On the wrist of a palletizing robot, cables from the arm meet those of the gripper in a small terminal box, which this bracket carries. It fixes to a flat pad with two M6 threads, 36 mm apart on a level line. From the point midway between them, the box, 116 × 92 mm, is centred 72 mm to the left and 199 mm up, and is held by two M4 screws at (−48, −36) and (48, 36) mm from its own centre. Behind the bracket's plane, a 19 mm cable bundle passes level at 297 mm up and is tied there; a 17 mm one is tied 18 mm to the right and 61 mm down. Box and cables weigh 1 kg and are shaken with up to 3 g, under nightly hosing. Output is 400 a year.

Pad, box and both bundles can share one plane, so a flat plate does the job without a bend. It is laser-cut from 4 mm S235 and zinc-plated.

A foot 26 mm high takes the two M6 screws. From its left end a stem 28 mm wide rises to a panel of 124 × 100 mm, 4 mm larger than the box on every side. At 3 g the box pushes with 29 N, 186 mm above the foot. That bends the stem with 5.5 Nm, or about 73 MPa, well within S235. The thickness also gives the M4 screws more than five turns of thread, so the box needs no nuts behind.

For the bundles I cut two T-shaped tabs, one above the panel and one below the foot. Each has a 20 mm neck and a head of 56 × 16 mm. The tie goes round the head beside the neck, and the bundle lies along the head.

The model, in FreeCAD:

```python
"""Box bracket, seen from the box's side: x to the right, y up, its back on z = 0.

The origin is the wrist's pivot; the point midway between the two M6 screws lies at (-270, -139).
"""

import math

import FreeCAD as App
import Part
from FreeCAD import Vector


CLEAR = {4: 4.5, 5: 5.5, 6: 6.6, 8: 9, 10: 11, 12: 13.5, 16: 17.5, 20: 21, 24: 25}
WRIST_PAD_TAPS = [(-288, -139), (-252, -139)]
BOX_AT = (-342, 60)
BOX_SCREWS = [(-48, -36), (48, 36)]
BOX_TAP_DIAMETER = 4
THICKNESS = 4
BOX_BRACKET = [(-240, -152, 5), (-240, -126, 5), (-352, -126, 10), (-352, 10, 10), (-280, 10, 5), (-280, 150, 4), (-262, 150, 3), (-262, 166, 3), (-318, 166, 3),
               (-318, 150, 3), (-300, 150, 4),
               (-300, 110, 5), (-404, 110, 5), (-404, 10, 5), (-380, 10, 5), (-380, -152, 10), (-282, -152, 5), (-282, -192, 4), (-300, -192, 3), (-300, -208, 3),
               (-244, -208, 3), (-244, -192, 3), (-262, -192, 4), (-262, -152, 5)]


def outline(corners):
    """A polygon through (x, y, corner radius)."""
    points = [Vector(x, y, 0) for x, y, radius in corners]
    arcs = []
    for i, point in enumerate(points):
        radius = corners[i][2]
        back = (points[i - 1] - point).normalize()
        ahead = (points[(i + 1) % len(points)] - point).normalize()
        half = back.getAngle(ahead) / 2
        setback = radius / math.tan(half)
        middle = (back + ahead).normalize() * (radius / math.sin(half) - radius)
        arcs.append((point + back * setback, point + middle, point + ahead * setback))

    edges = []
    for i, arc in enumerate(arcs):
        following = arcs[(i + 1) % len(arcs)]
        edges.append(Part.Arc(*arc).toShape())
        edges.append(Part.LineSegment(arc[2], following[0]).toShape())
    return Part.Face(Part.Wire(edges))


def drill(points, diameter):
    """Round cutters through the whole plate."""
    return [Part.makeCylinder(diameter / 2, THICKNESS + 2, Vector(x, y, -1)) for x, y in points]


part = outline(BOX_BRACKET).extrude(Vector(0, 0, THICKNESS))
box_taps = [(BOX_AT[0] + x, BOX_AT[1] + y) for x, y in BOX_SCREWS]
part = part.cut(drill(WRIST_PAD_TAPS, CLEAR[6]) + drill(box_taps, BOX_TAP_DIAMETER))

result = part
Part.show(result)
```
